The lower shell of a wheelchair's joystick pod, on the left armrest. Datum: the pod's rear end, on top of the bar that carries it.
- Bar: 24 mm wide, with holes for 3.5 mm screws at 13 and 64 mm forward. The screws go on up through the circuit board into the top shell.
- Board: 62 x 50 mm, underside 22 mm up.
- Top shell: 150 mm long, 76 wide. Its rim climbs from 39 mm up at the rear to 88 at the nose, over foam tape pressed to 1 mm, with one more screw 138 mm forward, into a post that ends 79 up.
- Charging socket: 22.5 mm diameter, 20 long, facing forward; face 92 mm forward, 28 up.
- Leads: three at the rear, 31 mm up, at 24.5 and 16.5 inboard and 16.5 outboard, in 6.5 mm grommets; two of 2.5 mm through the floor, 31 and 41 forward, 28 inboard.
- Users lean on it. Rain. 150 a year.

A user who leans on the pod must not load the shell's thin floor. So two 11 mm posts stand right over the bar's screws. They carry the board on their tops, and the same two screws clamp bar, shell, board and top shell in one stack. Under them a foot 20 mm wide and 9 high rests on the bar and lifts the body clear of it.

The shell has 2.5 mm walls and sweeps up to the nose. The charging socket sits in a round sleeve under that sweep, and a hood closes the shell above the plug, so rain doesn't run in beside it. A third post in the nose takes the last screw from below. The screw's head is set 73 mm above the bar, where the sloping floor is already at 74.4, so against the floor alone it would touch only at its rear edge. The 9 mm post therefore runs down through the floor to a flat face 73 mm above the bar.

Sleeve, hood, posts and rear holes point in different directions. A mould would need several slides, which 150 a year won't pay for, so the shell is printed in PA12. The three lead holes at the rear are sized for grommets; the two in the floor just pass their leads.

The model, in build123d:

```python
"""Pod bottom. x points forward from the pod's rear end, y outboard, z up; z = 0 lies 9 mm (POD_RISE) above the bar."""

import math
from bisect import bisect
from collections import namedtuple
from itertools import accumulate
from build123d import *

SHELL = 2.5
FOAM_SEAL_GAP = 1
POD_POSTS = (13, 64)
POD_BOARD_Z = 13
POD_RISE = 9
POD_NOSE_SCREW = (138, 64, 70)  # its place, its head's seat, and the top of this shell's post, where the top shell's post stands on it
PITCH = {3: 0.5, 4: 0.7, 5: 0.8, 6: 1, 8: 1.25}
CLEAR = {3: 3.4, 4: 4.5, 5: 5.5, 6: 6.6, 8: 9}
PX = (1, 0, 0)
NX = (-1, 0, 0)
PZ = (0, 0, 1)
ON = (Align.CENTER, Align.CENTER, Align.MIN)


def polar(r, angle, start=(0, 0)):
    return (start[0] + r * math.cos(math.radians(angle)), start[1] + r * math.sin(math.radians(angle)))


def heading(a, b):
    return math.degrees(math.atan2(b[1] - a[1], b[0] - a[0]))


def closed(arcs):
    """A face from (start, middle, end) arcs, joined by straight lines."""
    edges = []
    for (a, m, b), after in zip(arcs, arcs[1:] + arcs[:1]):
        if math.dist(a, b) > 1e-6:
            edges.append(Edge.make_three_point_arc(a, m, b))
        if math.dist(b, after[0]) > 1e-6:
            edges.append(Edge.make_line(b, after[0]))
    face = Face(Wire(edges))
    return face if face.normal_at().Z > 0 else -face


def rounded(corners):
    """A polygon of (x, y) or (x, y, corner radius)."""
    arcs = []
    for before, here, after in zip(corners[-1:] + corners[:-1], corners, corners[1:] + corners[:1]):
        r, come = (here[2] if len(here) > 2 else 0), heading(before, here)
        turn = (heading(here, after) - come + 180) % 360 - 180
        side = math.copysign(90, turn)
        start = polar(-r * math.tan(math.radians(abs(turn) / 2)), come, here)
        centre = polar(r, come + side, start)
        arcs.append((start, polar(r, come - side + turn / 2, centre), polar(r, come - side + turn, centre)))
    return closed(arcs)


def band(circles):
    """The outline of a band laid anticlockwise round circles (x, y, radius); a negative radius is a hollow."""
    ways = [heading(a, b) - math.degrees(math.asin((b[2] - a[2]) / math.dist(a[:2], b[:2]))) for a, b in zip(circles, circles[1:] + circles[:1])]
    arcs = []
    for (x, y, r), come, go in zip(circles, ways[-1:] + ways[:-1], ways):
        turn = (go - come) % 360 if r > 0 else -((come - go) % 360)
        arcs.append(tuple(polar(r, come - 90 + turn * k / 2, (x, y)) for k in range(3)))
    return closed(arcs)


def slot(a, b, width):
    return band([(*a, width / 2), (*b, width / 2)])


def disc(d, at=(0, 0)):
    return Face(Wire.make_circle(d / 2, Plane((*at, 0))))


def raise_up(outline, z0, z1, mode=Mode.ADD):
    """Extrudes an outline from z0 to z1 in the part being built."""
    extrude(Pos(0, 0, z0) * outline, amount=z1 - z0, dir=PZ, mode=mode)


Drilled = namedtuple("Drilled", "at way d depth fit blind sink")


def plain(at, way, d, depth, sink=0, blind=False):
    return Drilled(at, way, d, depth, "drill", blind, sink)


def drill(holes):
    """Cuts a table of holes in the part being built; threads are drawn at their major diameter."""
    tools = []
    for h in holes:
        r = h.d / 2
        mouth = [(h.sink / 2, 0), (r, h.sink / 2 - r)] if h.sink else [(r, 0)]
        end = [(0, h.depth)]
        if h.blind and h.fit == "tap":
            core, deep = r - PITCH[h.d] / 2, h.depth + 2 * PITCH[h.d]
            end = [(core, h.depth), (core, deep), (0, deep + 0.6 * core)]
        elif h.blind and h.fit in ("drill", "ream"):
            end = [(0, h.depth + 0.6 * r)]
        section = Plane.XZ * rounded([(0, 0), *mouth, (r, h.depth), *end])
        tools.append(Plane(h.at, z_dir=h.way) * Solid.revolve(section, 360, Axis.Z))
    add(tools, mode=Mode.SUBTRACT)


def section_wire(x, y0, y1, z0, z1, n, mid, slope, side):
    """The outline across x: y0 to y1 wide at height mid, z0 to z1 high; n is 2 for an ellipse, 6 nearly square."""
    y, half, edges = (y0 + y1) / 2, (y1 - y0) / 2, []
    for high in (z1 - mid, z0 - mid):
        if abs(high) < 1e-6:
            edges.append(Edge.make_line((x, y1, mid), (x, y0, mid)))
            continue
        lean = min(slope * abs(high), 0.6 * half)
        turns = [k * math.pi / 400 for k in range(401)]
        rise = [abs(math.sin(t)) ** (2 / n) if 0 < k < 400 else 0 for k, t in enumerate(turns)]
        fine = [Vector(x, y + (half - lean * r) * math.copysign(abs(math.cos(t)) ** (2 / n), math.cos(t)), mid + high * r) for t, r in zip(turns, rise)]
        run = [0, *accumulate((b - a).length for a, b in zip(fine, fine[1:]))]
        spots = [(bisect(run, s := run[-1] * k / 12) - 1, s) for k in range(1, 12)]
        points = [fine[0], *(fine[i] + (fine[i + 1] - fine[i]) * ((s - run[i]) / (run[i + 1] - run[i])) for i, s in spots), fine[-1]]
        ways = [Vector(0, -lean, way * high).normalized() * (run[-1] / 12) for way in (1, -1)]
        edges.append(Edge.make_spline(points, ways, parameters=list(range(13)), scale=False))
    return Wire([edges[side < 0], Edge.make_line((x, y0, mid), (x, y1, mid))] if side else edges)


def domed(row, depth):
    x, y0, y1, z0, z1, n, mid = row
    return [(x + depth * (1 - math.sqrt(1 - f * f)), y0 * f, y1 * f, mid + (z0 - mid) * f, mid + (z1 - mid) * f, n, mid)
            for f in (0.12, 0.2, 0.3, 0.4, 0.5, 0.6, 0.7, 0.8, 0.87, 0.93, 0.97, 0.99, 1)]


def evened(rows):
    """Rows at even steps, on curves through the given ones that never overshoot."""
    steps = [math.hypot(b[0] - a[0], max(abs(v - u) for u, v in zip(a[1:5], b[1:5]))) for a, b in zip(rows, rows[1:])]
    rates = [[(v - u) / h for u, v in zip(a, b)] for a, b, h in zip(rows, rows[1:], steps)]
    slopes = [rates[0], *([2 * p * q / (p + q) if p * q > 0 else 0 for p, q in zip(a, b)] for a, b in zip(rates, rates[1:])), rates[-1]]
    out, count = [], min(max(round(sum(steps) / 8), 20), 50)
    for i in range(count):
        s, k = i * sum(steps) / (count - 1), 0
        while k < len(steps) - 1 and s > steps[k]:
            s, k = s - steps[k], k + 1
        t, h = s / steps[k], steps[k]
        out.append([(1 + 2 * t) * (1 - t) ** 2 * a + t * (1 - t) ** 2 * h * p + t * t * (3 - 2 * t) * b + t * t * (t - 1) * h * q
                    for a, b, p, q in zip(rows[k], rows[k + 1], slopes[k], slopes[k + 1])])
    return out


def laid(rows, domes, wall=0):
    if wall:
        near = [(rows[max(k - 1, 0)], rows[min(k + 1, len(rows) - 1)]) for k in range(len(rows))]
        rows = [(r[0], *(r[i] + wall * math.hypot(1, (b[i] - a[i]) / (b[0] - a[0])) * (1 if i % 2 else -1) for i in range(1, 5)), *r[5:]) for r, (a, b) in zip(rows, near)]
    first, last = (rows[0][0] + wall, *rows[0][1:]), (rows[-1][0] - wall, *rows[-1][1:])
    return evened(domed(first, domes[0] - wall) + rows[1:-1] + domed(last, wall - domes[1])[::-1])


def lofted(rows, domes, side, wall=0, draft=0):
    """The half above (side 1) or below (-1) the parting of a body through rows (x, y0, y1, z0, z1, n, parting); with wall, the room in it."""
    rows = [(*r[:6], r[6] - side * bool(wall)) for r in laid(rows, domes, wall)]
    return Solid.make_loft([section_wire(*r, math.tan(math.radians(draft)), side) for r in rows])


def boss(spots, z0, z1, d=7):
    with Locations([(x, y, z0) for x, y in spots]):
        Cylinder(d / 2, z1 - z0, align=ON)


POD_DOMES, POD_LEADS, POD_LEAD_Z = (22, 10), (24.5, 16.5, -16.5), 22
POD_FLOOR_LEADS = {"stop": (31, -28), "back": (41, -28)}
POD_ROWS = [(0, -34, 34, 1, 60, 3.4, 29), (40, -37, 37, 0.5, 61, 3.6, 30), (70, -38, 38, 1, 63, 3.6, 37), (90, -38, 38, 22, 69, 3.2, 47),
            (122, -36, 36, 50, 80, 3, 64), (150, -31, 31, 66, 89, 2.8, 78)]
CHARGE_AT, CHARGE_D, CHARGE_L = (92, 0, 19), 22.5, 20


def pod_shell(side):
    """The top stands off the bottom by the gasket."""
    lift = Pos(0, 0, FOAM_SEAL_GAP * (side > 0))
    add(lift * lofted(POD_ROWS, POD_DOMES, side))
    add(lift * lofted(POD_ROWS, POD_DOMES, side, SHELL), mode=Mode.SUBTRACT)


with BuildPart() as hood:  # it closes the shell over the charger's plug
    add(lofted(POD_ROWS, POD_DOMES, -1, SHELL / 2))
    with Locations(Location(CHARGE_AT, (0, 90, 0))):
        Cylinder(CHARGE_D / 2 + SHELL, CHARGE_L, align=ON, mode=Mode.INTERSECT)
nose, seat, foot = POD_NOSE_SCREW
with BuildPart() as shell:
    pod_shell(-1)
    boss([(x, 0) for x in POD_POSTS], 0, POD_BOARD_Z, 11)
    raise_up(slot(*[(x, 0) for x in POD_POSTS], 20), -POD_RISE, 2.5)  # its foot on the bar
    with Locations(Location(CHARGE_AT, (0, -90, 0))):
        Cylinder(CHARGE_D / 2 + SHELL, CHARGE_L + 1, align=ON)
    add(hood.part)
    raise_up(disc(9, (nose, 0)), seat, foot)  # the nose's post runs down through the sloping floor, to a flat seat for the screw's head
    drill([*[plain((x, 0, -POD_RISE), PZ, CLEAR[4], POD_RISE + POD_BOARD_Z) for x in POD_POSTS], plain((CHARGE_AT[0] + 20, *CHARGE_AT[1:]), NX, CHARGE_D + 0.2, CHARGE_L + 21),
           *[plain((x, y, 0), PZ, 3.4, POD_BOARD_Z + 4) for x, y in POD_FLOOR_LEADS.values()],
           *[plain((-2, -y, POD_LEAD_Z), PX, 6.5, 20) for y in POD_LEADS], plain((nose, 0, 0), PZ, 6.2, seat), plain((nose, 0, 0), PZ, CLEAR[3], foot)])

result = shell.part
```
